- Left side wall of a cart's front module: carries the front axle's load from a cross beam back to a bulkhead.
- Datum: the beam's front face and underside; x runs rearward, z up.
- Beam: 127 mm long in x, 114.3 high, edges of 9.5 radius. The wall closes its end.
- Bulkhead: front face at x = 475.2, reaching 44 mm below the wall and 5 mm above it.
- Load: up to 7.75 kN upward at x = 63.5.
- A removable cover folds down outside the wall. Its bend has a 4.8 mm inside radius, below an underside at z = 114.3.
- Cover and skirt are held by M8 screws from outside, at (87, 88.7), (399, 88.7), (87, 22.7), (399, 22.7) and (455, -79.3). The skirt must lie flat on the wall.
- The skirt hides everything down to z = -92.3.
- 40 a year.

This wall is a cantilever: its bending moment grows from the axle to the bulkhead, so its depth should grow too. It is 109 mm deep as far as x = 197, then slopes down to 201.5 mm before the bulkhead.

If this wall took the whole axle load, 6.35 mm plate would see 7,750 x 133.5 / 12,620 = 82 MPa where the slope begins, and 7,750 x 411.7 / 42,970 = 74 MPa at the bulkhead. The two are nearly even, and well inside S235's yield.

The outline and holes are laser cut; there is no fold. The top edge stops 5.1 mm below the cover's underside, to clear the inside of its bend. The front corners repeat the beam's 9.5 mm radius.

The plate is thin for a tapped M8 thread that is used at every service, so the five holes are 11 mm, for rivet nuts. They are lightly countersunk to 12 mm on the outer face, which lets the nuts sit flush under the skirt.

CAD program (OpenSCAD, mm):

```openscad
// Left cheek, drawn flat: its y is the brief's z, and its own z runs outward from the inner face.

$fn = 96;
eps = 0.01;

PLATE_5 = 4.76;
PLATE_6 = 6.35;
POST_TUBE = [50.8, 50.8, 4.76, 6];
FRONT_TUBE = [127, 114.3, 4.76, 9.5];
RIVET_NUT_8 = [11, 12];  // body and head diameters
FRAME_TOP = 345;
DECK_TOP = FRAME_TOP + PLATE_6;
POST = POST_TUBE[0];
FRONT_POST = 510;
FRAME_FRONT = FRONT_POST - POST / 2;
BULKHEAD_X = FRAME_FRONT - PLATE_6;
FRONT = 3;
FRONT_TOP = DECK_TOP - PLATE_5;
FRONT_BOTTOM = FRONT_TOP - FRONT_TUBE[1];
CHEEK_TOP = 341.5;
CHEEK_KNEE = 200;
CHEEK_FOOT = 420;
COVER_SCREWS = [[90, 321], [402, 321]];
SKIRT_BOTTOM = 140;
SKIRT_SCREWS = [[90, 255], [402, 255], [458, 153]];

CHEEK_NUTS = [for (p = concat(COVER_SCREWS, SKIRT_SCREWS)) p - [FRONT, FRONT_BOTTOM]];

// Points of a quarter circle, anticlockwise from the angle start.
function quarter(centre, r, start) =
    let (steps = $fn / 4)
    [for (i = [0:steps]) centre + r * [cos(start + 90 * i / steps), sin(start + 90 * i / steps)]];

// The cut and lightly countersunk seat of a flush rivet nut, going down from z = 0.
module rivet_hole(nut, wall) {
    body = nut[0];
    head = nut[1];
    mirror([0, 0, 1])
        rotate_extrude()
            polygon([
                [0, -eps],
                [head / 2, -eps],
                [head / 2, 0],
                [body / 2, (head - body) / 2],
                [body / 2, wall + eps],
                [0, wall + eps]
            ]);
}

// The cheek's outline in the cart's own measures, its front corners rounded.
module wall_outline() {
    r = FRONT_TUBE[3];
    polygon(concat(
        quarter([FRONT + r, FRONT_BOTTOM + r], r, 180),
        [
            [CHEEK_KNEE, FRONT_BOTTOM],
            [CHEEK_FOOT, SKIRT_BOTTOM],
            [BULKHEAD_X, SKIRT_BOTTOM],
            [BULKHEAD_X, CHEEK_TOP]
        ],
        quarter([FRONT + r, CHEEK_TOP - r], r, 90)
    ));
}

module cheek() {
    difference() {
        linear_extrude(PLATE_6)
            translate([-FRONT, -FRONT_BOTTOM])
                wall_outline();
        for (p = CHEEK_NUTS)
            translate([p[0], p[1], PLATE_6])
                rivet_hole(RIVET_NUT_8, PLATE_6);
    }
}

cheek();
```
